The fixed half of a small outrunner motor bolts to a drone's arm by four M2 screws on a 9 mm circle, which enter it by 2.5 mm. Heights count from that mounting face: a wound stator with a 6.4 bore sits from 4.6 to 8.6, its coil ends reaching down to 3.65; two 2 × 5 × 2.5 ball bearings, set in retaining compound, carry the shaft, whose collar bears on the outer one's inner ring at 9.6, while a clip holds the shaft at the mounting face. The propeller presses the shaft toward the arm with 2.5 N and the stator reacts 20 mN m at 48,000 rpm; cooling is by open air, and 24,000 are made a year.

Bearing alignment matters most at 48,000 rpm, so the base is a turned part. The outer bearing's seat and the stator's seat are cut in one chucking; the other bearing's seat opens at the foot and is cut with the tube held true. The seats lie at the two ends of the tube, which puts the bearing centres 7.1 apart. Each seat is 5.02 across, which leaves 0.02 for the retaining compound.

Between them the bore narrows to 4.2. The shoulder this leaves takes the 2.5 N thrust from the outer bearing's outer ring and stays clear of the inner one. The tube is 6.37 across for a glued stator, and a 6.9 collar below stops the stator at 4.6.

The foot is 2.6 thick: enough for the 2.5 of screw, and 1.05 short of the coils. It is milled to a small cross whose four lobes leave 1 mm round each M2 thread, so air reaches the windings. The torque puts only 20 / (4 × 4.5) = 1.1 N on each screw. Aluminium 7075-T6 gives strong threads and a firm 0.7 wall round the bearings.

CAD program (OpenSCAD, mm):

```openscad
// Motor base.

$fn = 96;

M2 = 2;
MOTOR_HOLES = 9;
BASE_T = 2.6;
BASE_LOBE_R = 2;
BASE_WAIST_R = 4.6;
BASE_FILLET = 1.5;
TUBE_D = 6.4;
TUBE_TOP = 9.6;
COLLAR_D = 6.9;
TUBE_BORE = 4.2;
BEARING_D = 5;
BEARING_W = 2.5;
BEARING_PLAY = 0.02;
STACK_FROM = 4.6;
GLUE_GAP = 0.03;
EDGE = 0.2;
LEAD_IN = 0.3;
eps = 0.01;

module motor_holes() {
    for (a = [0 : 90 : 270])
        rotate(a) translate([MOTOR_HOLES / 2, 0]) children();
}

module base_plan() {
    offset(r = -BASE_FILLET) offset(delta = BASE_FILLET) {
        circle(BASE_WAIST_R);
        motor_holes() circle(BASE_LOBE_R);
    }
}

module tube() {
    r = (TUBE_D - GLUE_GAP) / 2;
    rotate_extrude()
        polygon([
            [0, 0],
            [r, 0],
            [r, TUBE_TOP - EDGE / 2],
            [r - EDGE / 2, TUBE_TOP],
            [0, TUBE_TOP]
        ]);
}

// Bearing seat with its lead-in, open at z = 0.
module bearing_seat() {
    r = (BEARING_D + BEARING_PLAY) / 2;
    rotate_extrude()
        polygon([
            [0, -eps],
            [r + LEAD_IN + eps, -eps],
            [r, LEAD_IN],
            [r, BEARING_W],
            [0, BEARING_W]
        ]);
}

difference() {
    union() {
        linear_extrude(BASE_T) base_plan();
        cylinder(d = COLLAR_D, h = STACK_FROM);
        tube();
    }
    translate([0, 0, -eps]) cylinder(d = TUBE_BORE, h = TUBE_TOP + 2 * eps);
    bearing_seat();
    translate([0, 0, TUBE_TOP]) mirror([0, 0, 1]) bearing_seat();
    motor_holes()
        translate([0, 0, -eps]) cylinder(d = M2, h = BASE_T + 2 * eps);
}
```
